- Four clips hold a battery tray to the bottom struts of a ball-shaped drone cage. This is the left-hand kind.
- Datum: the tray's fixing hole, 2.4 mm, on the underside; X toward the strut, Z up.
- Tray: 1.6 mm thick, its edge at x = 3.4. A foot is drawn up against its underside through the same hole.
- Strut: 6.5 × 6 mm with 2.4 mm edges, centre at x = 8.4, z = -2.2, tipped 16.5°, on an arc of 132 mm radius. The arc's lowest point lies 10 mm from the hole toward +Y, so at the clip the strut climbs 4.2° toward -Y; at the right-hand clips it climbs the other way. It can be reached from outside the cage.
- Load: a quarter of the pack's 60 N in a knock, so 15 N, up or down. The parked drone also stands on the four clips.
- It must stay on the strut by itself until the tray is fixed.
- 80 a year.

To stay on by itself the clip has to snap, and the free side of the strut is the outside. So it is a hook, pushed on inward. The tipped strut stands 6.4 mm high and the hook's mouth is 5.7 mm, which leaves a light snap.

I print it in PA12 powder, on its side, so that the jaws spring along the layers. The hook is 7 mm long with a 1.4 mm wall, and its bore follows the strut's arc, so it seats along its whole length.

A tab 2.5 mm thick runs back over the tray's top to the hole. A screw there goes through tab and tray into the foot and draws all three together. The 15 N then passes from the tray into the hook, above the strut or below it. The tab's round end is 6.4 mm wide, centred on the screw.

The part in build123d (millimetres):

```python
"""Left tray clip."""

import functools
import math
from build123d import *

def sin(angle):
    return math.sin(math.radians(angle))


def cos(angle):
    return math.cos(math.radians(angle))


def tan(angle):
    return math.tan(math.radians(angle))


TAPPING_CLEAR = 2.4
PRINT_PLAY = 0.2
CAGE_D, CENTRE_Z = 270, 131
STRUT_W = 6.5
STRUT_H = 6
STRUT_EDGE = 2.4
CAGE_R = (CAGE_D - STRUT_H) / 2
MODULE_TILT = math.degrees(math.atan(2))  # between the axes of two modules
STRUT_ARC = 2 * math.degrees(math.asin(2 / math.sqrt(58 + 18 * math.sqrt(5))))
SEAM_TILT = MODULE_TILT / 2
NODE_TILT = SEAM_TILT - STRUT_ARC / 2
SIDE_TILT = math.degrees(math.atan(tan(NODE_TILT) * cos(36)))
TRAY_T = 1.6
TRAY_Z = 7
TRAY_EDGE = 3.4
CLIP_L, CLIP_COLLAR, CLIP_TAB, CLIP_MOUTH, CLIP_REACH, CLIP_ALONG = 7, 1.4, 2.5, 5.7, 8.5, 10
CLIP_BEARINGS = (36, 180)  # of the bottom struts that carry the left clips
TRAY_STRUT_R = CAGE_R * sin(SIDE_TILT)
BASED = (Align.CENTER, Align.CENTER, Align.MIN)


def module_place(bearing, tilt, spin):
    return Pos(0, 0, CENTRE_Z) * Rot(0, 0, bearing) * Rot(0, tilt, 0) * Rot(0, 0, spin)


MODULES = [module_place(0, 180, 180), *(module_place(72 * k, 180 - MODULE_TILT, 0) for k in range(5)),
           *(module_place(36 + 72 * k, MODULE_TILT, 180) for k in range(5)), module_place(36, 0, 0)]


def side_place(module, side, along=0):
    """On the centre line of a pentagon's side: Y along the strut, Z out of the ball."""
    return module * Rot(0, 0, 36 + 72 * side) * Rot(0, SIDE_TILT, 0) * Rot(-math.degrees(along / CAGE_R), 0, 0) * Pos(0, 0, CAGE_R)


def clip_seats(side):
    """On the tray's underside at the screws of the left (1) or right (-1) clips: X toward the strut."""
    return [Rot(0, 0, side * bearing) * Pos(TRAY_STRUT_R - CLIP_REACH, -side * CLIP_ALONG, TRAY_Z) for bearing in CLIP_BEARINGS]


def strut_section(grow):
    with BuildSketch(Plane.XZ) as section:
        RectangleRounded(STRUT_W + 2 * grow, STRUT_H + 2 * grow, STRUT_EDGE + grow)
    return section.sketch


def along_strut(section, length):
    """A section on the XZ plane, carried along a strut's arc to both sides of side_place."""
    axis, arc = Axis((0, 0, -CAGE_R), (1, 0, 0)), math.degrees(length / CAGE_R)
    with BuildPart() as run:
        revolve(section.rotate(axis, -arc / 2), axis, arc)
    return run.part


@functools.cache
def make_left_tray_clip():
    """A hook that snaps over a bottom strut from outside; one screw draws its tab, the tray and the foot together."""
    strut = clip_seats(1)[0].inverse() * side_place(MODULES[0], 4, CLIP_ALONG)
    middle, top, width = strut.position.Z, TRAY_T + CLIP_TAB, CLIP_L - 0.6
    with BuildPart() as clip:
        with Locations(strut):
            add(along_strut(strut_section(CLIP_COLLAR), CLIP_L))
        with Locations((CLIP_REACH, 0, middle)):
            Box(CLIP_REACH, 2 * CLIP_L, CLIP_MOUTH, align=(Align.MAX, Align.CENTER, Align.CENTER), mode=Mode.SUBTRACT)
        with BuildSketch(Plane.XZ) as tab:
            Polygon((0, TRAY_T), (TRAY_EDGE + PRINT_PLAY, TRAY_T), (CLIP_REACH - STRUT_EDGE, middle + CLIP_MOUTH / 2 + PRINT_PLAY), (CLIP_REACH + STRUT_W / 2, middle + STRUT_H / 2),
                    (CLIP_REACH, top), (0, top), align=None)
            fillet(tab.vertices().group_by(Axis.Y)[-1].sort_by(Axis.X)[-1], CLIP_L / 2)
        extrude(amount=width / 2, both=True)
        with Locations((0, 0, TRAY_T)):
            Cylinder(width / 2, CLIP_TAB, align=BASED)
        with Locations(strut):
            add(along_strut(strut_section(0), 2 * CLIP_L), mode=Mode.SUBTRACT)
        Hole(TAPPING_CLEAR / 2)
    return clip.part


result = make_left_tray_clip()
```
